- Needed: a part that holds the inner ring of a crossed roller bearing on its hub, in a robot joint.
- Datum: the bearing's rear face. The inner ring spans 80 to 87.5 mm; the outer ring, which stands still, begins at 88.5.
- The hub ends 0.03 ahead of the datum, so that clamping force reaches the bearing. Its bore is 66.5, and it has eight M3 threads, 6.4 deep, on a 73.5 circle at 45° spacing.
- A fixed gear flange faces the part 3.5 behind the datum, and a fixed bore of 90 surrounds it.
- A toothed cup 51 across passes through the middle.
- Load: 27.5 N m of tilt on an 88 mm roller circle. It turns at 25 rpm in grease.
- 3,000 a year.

Tilt puts about 27.5 / 0.088 = 313 N on one side of the bearing, a small load for eight M3 screws. Space decides the shape: only 3.5 mm lies between the bearing and a flange that does not turn.

The ring is 2.5 thick, which leaves 1.0 of running gap, and its screws are countersunk so that no head stands out. The countersinks take 1.66 of the thickness. I choose 7075-T6 because little metal is left under the heads, and nothing slides on the ring.

At 85 across it covers 2.5 mm of the inner ring's face and stays 1.75 clear of the outer ring. A lip 1 high and 66.42 across centres it in the hub's bore with 0.08 of play, which is enough for a part that only clamps. The 63 bore clears the toothed cup. It is turned and parted from tube, then drilled, countersunk and tumbled.

The part in CadQuery (millimetres):

```python
"""Clamp ring. Holds the crossed roller bearing's inner ring on the hub."""

import cadquery as cq

SLIP = 0.04  # play of the lip in the hub's bore, on each side
EDGE = 0.3  # edge break
CLEAR = {2: 2.2, 2.5: 2.7, 3: 3.4, 4: 4.5}
CSK_D = {3: 6.72, 4: 8.96}  # ISO 10642 heads
OUTPUT_HUB_BORE = 66.5
CLAMP_D = 85
CLAMP_BORE = 63
CLAMP_T = 2.5
CLAMP_PCD = 73.5

bore_r = CLAMP_BORE / 2
lip_r = OUTPUT_HUB_BORE / 2 - SLIP
clamp_r = CLAMP_D / 2

CLAMP_SECTION = [
    (bore_r, 1 - EDGE), (bore_r + EDGE, 1),
    (lip_r - EDGE, 1), (lip_r, 1 - EDGE), (lip_r, 0),
    (clamp_r - EDGE, 0), (clamp_r, -EDGE), (clamp_r, -CLAMP_T),
    (bore_r + EDGE, -CLAMP_T), (bore_r, -CLAMP_T + EDGE)]

ring = (
    cq.Workplane("XZ")
    .polyline(CLAMP_SECTION).close()
    .revolve(360, (0, 0, 0), (0, 1, 0))
    .faces("<Z").workplane(origin=(0, 0, 0))
    .polarArray(CLAMP_PCD / 2, 0, 360, 8)
    .cskHole(CLEAR[3], CSK_D[3], 90)
)

result = ring
```
